To tension a sprayer's fan belt, an M10 screw pushes the motor down along an upright steel plate. I need the fixed piece that this screw turns in.

Datum: the plate's front face, and the motor's axis in its middle position. Over the motor the plate has a window; above that it is solid from 104 to 125 above the axis. The motor hangs on an 8 mm slide against that face. The slide's top edge is 86 above the axis, and the slide rises by up to 25 when the belt is laid on. The screw must press on the middle of the motor's flange, 15 in front of the face, on the centre line.

The belt pulls up with 750 N; allow twice that while someone tightens it. The thread is turned under load, perhaps once a season, in a hull that gets damp. We build 200 machines a year, one lug in each.

All the load is a push of up to 1.5 kN along the screw, 15 mm from the plate. A small block of S235 plate, laser-cut, bevelled, tapped and welded to the motor plate's face, is enough.

It is 60 mm wide and 10 thick. Its corners are rounded by 4, so 52 mm of the width meets the plate. There the moment is 1,500 × 15 = 22.5 N m on 52 × 10² / 6 = 867 mm³ with the weld bevel filled, or about 26 MPa. The thickness comes from the thread instead: 10 mm gives the M10 one diameter of engagement, which a screw turned under load should have.

The lug reaches 29 mm out from the plate. The hole stands at 15, over the middle of the motor's flange, and keeps 9 mm of metal in front of it. Its underside lies 112 mm above the motor's middle position, 1 mm over the slide at the top of its travel, so the block itself takes nothing from the room for laying on the belt. A fillet under it would: the screw's push opens the joint from below, so a seam is needed there, and a 4 mm fillet would stop the slide 3 mm short.

So the lug's lower edge at the plate has a bevel of 5 mm at 45°, which is filled with weld and dressed flush; a 3 mm fillet goes along the top. About the top edge, the filled seam then carries 22,500 / 7.5 = 3,000 N on 52 × 5 = 260 mm², or about 12 MPa.

CAD program (CadQuery, mm):

```python
"""Jack lug. Its screw presses the motor down.

The origin is on the hole's axis at the lug's underside, 112 above the motor's axis in its middle position.
z is up, and the plate's front face lies at y = 15.
"""

import cadquery as cq

FAN_MOTOR_AT = (712, 402)
SLIDE_T = 8
JACK_Y = FAN_MOTOR_AT[0] - 7
JACK_LUG_T = 10
WELD_BEVEL = 5  # at 45 degrees; its seam is dressed flush, so that the slide passes under it
HULL_T = 6

MOTOR_PLATE_REAR = FAN_MOTOR_AT[0] + SLIDE_T + HULL_T
PLATE_FACE = MOTOR_PLATE_REAR - HULL_T - JACK_Y

bevel = (
    cq.Workplane("YZ", origin=(-31, 0, 0))
    .polyline([(PLATE_FACE - WELD_BEVEL - 1, -1), (PLATE_FACE + 1, -1), (PLATE_FACE + 1, WELD_BEVEL + 1)])
    .close()
    .extrude(62)
)

lug = (
    cq.Workplane("XY", origin=(0, -14, 0))
    .box(60, PLATE_FACE + 14, JACK_LUG_T, centered=(True, False, False))
    .edges("|Z")
    .fillet(4)
    .cut(bevel)
    .faces(">Z")
    .workplane(origin=(0, 0, 0))
    .hole(10)
)

result = lug
```
